This axle carries two wheels of a greenhouse rail robot; the robot has two, so 60 a year. Measure from its middle. The wheels' centres lie at ±278 mm. Their hubs have a 15 mm bore with a 5 mm keyway and run from 227 to 301; an M5 set screw at 233, a quarter turn anticlockwise from the keyway as seen from that end, must fix each hub's place. Two self-aligning bearings of 20 mm bore sit at ±130, their inner rings reaching from 111.5 to 136. On the driven axle a chain sprocket, also 20 mm bore with a 6 mm keyway, sits from 64 to 84, and a cap 24 mm across, held by an M6 screw, closes each hub from outside. Use one design for both axles.

A wheel carries up to 243 N while turning. The drive puts in 15 N m, 30 at peak. Expect warm, wet air for years.

The wheels hang 148 mm outside the bearings, so this is a rotating bending problem. At the bearing the moment is 243 × 0.148 = 36 N m; on 20 mm that is 46 MPa. The highest plain stress lies where the shaft thins to 15 mm: 33 N m on 331 mm³, 100 MPa. I keep the full 20 mm until 137, just past the bearing ring, and blend into the end with a 6 mm radius instead of a sharp shoulder.

The steel is 304, for the damp. The bar is turned, its keyways are milled, and it is ground between centres so that all seats run true. Bearings and sprocket slide on over the thinner ends.

The keyways are 20 mm long, centred on wheels and sprocket. A dimple 2 mm deep at each 233 takes the hub's set screw and fixes the gauge. Both ends are tapped M6, 16 mm deep, for the caps. In a plain hole the grinding centres would bear on the first thread, so each hole opens in a 60° countersink 9 mm across, which takes 2.6 mm of the thread and leaves 13.4. The axle is 602 mm long, level with the hubs.

The model, in build123d:

```python
"""Axle."""

import math
from build123d import *

PX, NX, PY, NY, PZ, NZ = (Vector(v) for v in ((1, 0, 0), (-1, 0, 0), (0, 1, 0), (0, -1, 0), (0, 0, 1), (0, 0, -1)))
SIDES = (-1, 1)
CUT = Mode.SUBTRACT
SLIP = 0.03
AXLE_D = 15
AXLE_HALF = 301
AXLE_BODY, AXLE_BODY_PLAY, AXLE_BODY_HALF, AXLE_BLEND = 20, 0.04, 137, 6  # the thick middle, through sprocket and bearings; the radius into each end
WHEEL_HALF = 31
GAUGE = 556
HUB_SET = 14
HUB_Y = GAUGE / 2 - WHEEL_HALF
KEYWAYS = {10: (3, 1.8, 1.4), 12: (4, 2.5, 1.8), 15: (5, 3, 2.3), 20: (6, 3.5, 2.8)}  # DIN 6885, by shaft: width, depth in the shaft and in the hub
KEY, _, HUB_KEYWAY, KEY_LENGTH = *KEYWAYS[AXLE_D], 20
AXLE_DIMPLE = (5.2, 2)  # the hubs' set screws stand in them and fix the gauge
CENTRE_SEAT = 9  # across the 60 degree countersinks in which the grinding centres bear
SPROCKET_Y = 64
SPROCKET_LENGTH = 20
TRAVEL_KEY_Y = SPROCKET_Y + SPROCKET_LENGTH / 2


def spot(at, way=PZ, x_dir=None):
    return Plane(at, x_dir=x_dir, z_dir=way).location


def bosses(d, points, way, length, mode=Mode.ADD):
    with Locations(*[spot(p, way) for p in points]):
        Cylinder(d / 2, length, align=(Align.CENTER, Align.CENTER, Align.MIN), mode=mode)


def holes(d, points, way, depth):
    bosses(d, points, way, depth, CUT)


AXLE_END_R, AXLE_BODY_R = (AXLE_D - SLIP) / 2, (AXLE_BODY - AXLE_BODY_PLAY) / 2  # f7
AXLE_ROOT = AXLE_BODY_HALF + math.sqrt(AXLE_BLEND ** 2 - (AXLE_BLEND + AXLE_END_R - AXLE_BODY_R) ** 2)  # where a blend runs out on its end

with BuildPart() as axle:
    with BuildSketch(Plane.XZ):
        with BuildLine():
            Polyline((AXLE_END_R, AXLE_ROOT), (AXLE_END_R, AXLE_HALF), (0, AXLE_HALF), (0, -AXLE_HALF), (AXLE_END_R, -AXLE_HALF), (AXLE_END_R, -AXLE_ROOT))
            Line((AXLE_BODY_R, -AXLE_BODY_HALF), (AXLE_BODY_R, AXLE_BODY_HALF))
            for end in SIDES:
                RadiusArc((AXLE_BODY_R, end * AXLE_BODY_HALF), (AXLE_END_R, end * AXLE_ROOT), end * AXLE_BLEND)
        make_face()
    revolve(axis=Axis.Z)
    for d, z in ((AXLE_D, -GAUGE / 2), (AXLE_BODY, TRAVEL_KEY_Y), (AXLE_D, GAUGE / 2)):
        key, depth, _ = KEYWAYS[d]
        with BuildSketch(Plane.YZ.offset(d / 2 - depth)):
            with Locations((0, z)):
                SlotOverall(KEY_LENGTH, key - 0.03, rotation=90)  # P9
        extrude(amount=depth, mode=CUT)
    for end in SIDES:
        holes(6, [(0, 0, end * AXLE_HALF)], PZ * -end, 16)
        with Locations(spot((0, 0, end * AXLE_HALF), PZ * -end)):
            Cone(CENTRE_SEAT / 2, 1, (CENTRE_SEAT / 2 - 1) / math.tan(math.radians(30)), align=(Align.CENTER, Align.CENTER, Align.MIN), mode=CUT)
        holes(AXLE_DIMPLE[0], [(0, end * AXLE_D / 2, end * (HUB_Y - HUB_SET))], PY * -end, AXLE_DIMPLE[1])

result = axle.part
```
